- Shuts the lower part of a heater's air inlet against fingers, while letting the fan draw air.
- Datum: the casing's axis, in the plane of the motor support's rear flange; y sideways, z up.
- Casing: bore 398 mm.
- Motor support: a steel flange from z = -78 to -44, out to y = ±177, with pilot holes for No. 10 tapping screws at y = ±70, z = -58.
- The upper guard begins at z = -44, 9 mm behind the datum.
- A wiring box, a cord grip and a fuse cap stand out of the flange between y = -166 and -86, down to z = -67. They must stay accessible.
- No opening over 12 mm.
- The part is fitted to the support on the bench, then lowered into the casing with it.
- Damp, dusty air.
- Needed: 1,500 a year.

A flat plate does this job. It is 2 mm S235, punched on a turret press and painted, so it needs no tool of its own.

The outline is a segment of 196 mm radius, 3 mm inside the bore. It can go in with the motor support without scraping, and the gap is far too small for a finger. The straight top is at z = -44, level with the upper guard's foot.

Openings are 10 mm square at a pitch of 12.5 mm. The 2.5 mm webs are a little wider than the sheet is thick, so they punch cleanly. I start the openings at the flange's lower edge, since holes in front of solid steel would pass no air.

A notch from y = -172 to -82, down to z = -70, clears box, cord and fuse. The flange behind closes it, so no way in is left. Two 5.5 mm holes take the screws.

The part in CadQuery (millimetres):

```python
"""Lower guard. The origin is on the brief's datum, but x here is the brief's y, y is its z, and the thickness runs rearward along z."""

from math import hypot, sqrt
import cadquery as cq

CLEAR = 5.5
TRAY_H = 32
MOTOR_H = 76.2
CORD_Z = 18
MESH = 10
MESH_PITCH = 12.5
MESH_T = 2
MESH_FOOT = TRAY_H - MOTOR_H
APRON_R, APRON_SCREWS, NOTCH_Y, NOTCH_Z = 196, 140, (-172, -82), -70  # the guard under the motor support, notched round the wiring cover
SIDES = (-1, 1)
APRON_HOLES = [(s * APRON_SCREWS / 2, CORD_Z - MOTOR_H) for s in SIDES]


def mesh_rows(r, rows, gap=0):
    """The middles of a guard's square openings, row by row, on one side of its centre line and clear of a round gap in the middle, if any; this guard has none."""
    web = MESH / 2 + 2.5
    grid = [[(MESH_PITCH * (i + 0.5), MESH_PITCH * (k + 0.5)) for i in range(16)] for k in rows]
    grid = [[(x, y) for x, y in row if hypot(x + web, abs(y) + web) < r and hypot(max(x - web, 0), max(y - web, 0)) >= gap / 2] for row in grid]
    return [row for row in grid if row]


APRON_ROWS = mesh_rows(APRON_R, range(-16, -6))

openings = [(s * x, y) for s in SIDES for row in APRON_ROWS for x, y in row]
half_chord = sqrt(APRON_R**2 - MESH_FOOT**2)

result = (
    cq.Workplane("XY")
    .moveTo(-half_chord, MESH_FOOT)
    .threePointArc((0, -APRON_R), (half_chord, MESH_FOOT))
    .lineTo(NOTCH_Y[1], MESH_FOOT)
    .lineTo(NOTCH_Y[1], NOTCH_Z)
    .lineTo(NOTCH_Y[0], NOTCH_Z)
    .lineTo(NOTCH_Y[0], MESH_FOOT)
    .close()
    .pushPoints(openings)
    .rect(MESH, MESH)
    .pushPoints(APRON_HOLES)
    .circle(CLEAR / 2)
    .extrude(MESH_T)
)
```
